Two halves of a carbon strut fold against each other on a satellite's truss. Your part carries both hinges. Datum: midway between two parallel 3 mm m6 pins, 16 mm long, at x = ±7; they must sit fast in your part. On each turns a plug 11.8 mm wide with a toothed sector in its middle, of 7.8 mm tip radius. The plugs mesh, and each swings 90° upward as the strut folds.

In the open strut each plug has an upright stop face at x = ±12, reaching from 5.3 to 13 mm below the pins. Your part must meet it and take 3 N m. One leg of each plug's spring needs a surface below the hub to push on, with 30 N mm. The tubes are 20 mm across, with their axis 3.25 mm below the pins; stay close to that outline. We build 84 a year, for use from -30 to 60 °C.

The plugs swing upward, so the link is a U that opens upward: two cheeks for the pins, joined by a floor. I mill it from 7075 bar, 24 mm long and 16 mm wide.

The gap is 12 mm, which gives the plugs 0.1 mm at each side and leaves 2 mm cheeks. Holes reamed to 2.99 mm grip the pins. The floor's top is 8.1 mm below the pins, 0.3 mm clear of the teeth, and it also takes the springs' legs.

The floor is 2.4 mm thick, and its ends at x = ±12 are the stops. A moment of 3 N m, 9.3 mm below the pin, is about 320 N. On the pin that makes 320/(2 × 2 × 3) = 27 MPa in the cheeks.

Bevels of 1.5 mm bring the lower edges inside the tube's outline. The upper edges stand about 0.5 mm outside it, which I accept to keep 2 mm of metal over the pin holes.

CAD program (FreeCAD, mm):

```python
"""Hinge link. About the middle between its pins, which lie along z; it is open toward +y."""

import FreeCAD as App
import Part
from FreeCAD import Vector

PIN_FIT = 2.99
MODULE = 1
TEETH = 14
KNEE_R = MODULE * TEETH / 2
LINK_END, LINK_W, LINK_GAP, LINK_TOP, LINK_FLOOR, LINK_BOTTOM, LINK_CORNER, LINK_BEVEL = 5, 16, 12, 3.5, -8.1, -10.5, 5, 1.5  # the plugs butt on the ends of its floor
LINK_L = 2 * (KNEE_R + LINK_END)

link = Part.makeBox(LINK_L, LINK_TOP - LINK_BOTTOM, LINK_W, Vector(-LINK_L / 2, LINK_BOTTOM, -LINK_W / 2))
corners = [e for e in link.Edges
           if abs(e.CenterOfMass.y - LINK_TOP) < 1e-4 and abs(e.CenterOfMass.z) < 1e-4]
link = link.makeFillet(LINK_CORNER, corners)
for x in (-KNEE_R, KNEE_R):
    link = link.cut(Part.makeCylinder(PIN_FIT / 2, LINK_W + 2, Vector(x, 0, -LINK_W / 2 - 1)))
bottom_edges = [e for e in link.Edges
                if abs(e.CenterOfMass.y - LINK_BOTTOM) < 1e-4 and abs(e.CenterOfMass.x) < 1e-4]
link = link.makeChamfer(LINK_BEVEL, bottom_edges)
link = link.cut(Part.makeBox(LINK_L + 2, LINK_TOP - LINK_FLOOR + 1, LINK_GAP,
                             Vector(-LINK_L / 2 - 1, LINK_FLOOR, -LINK_GAP / 2)))

result = link
Part.show(result)
```
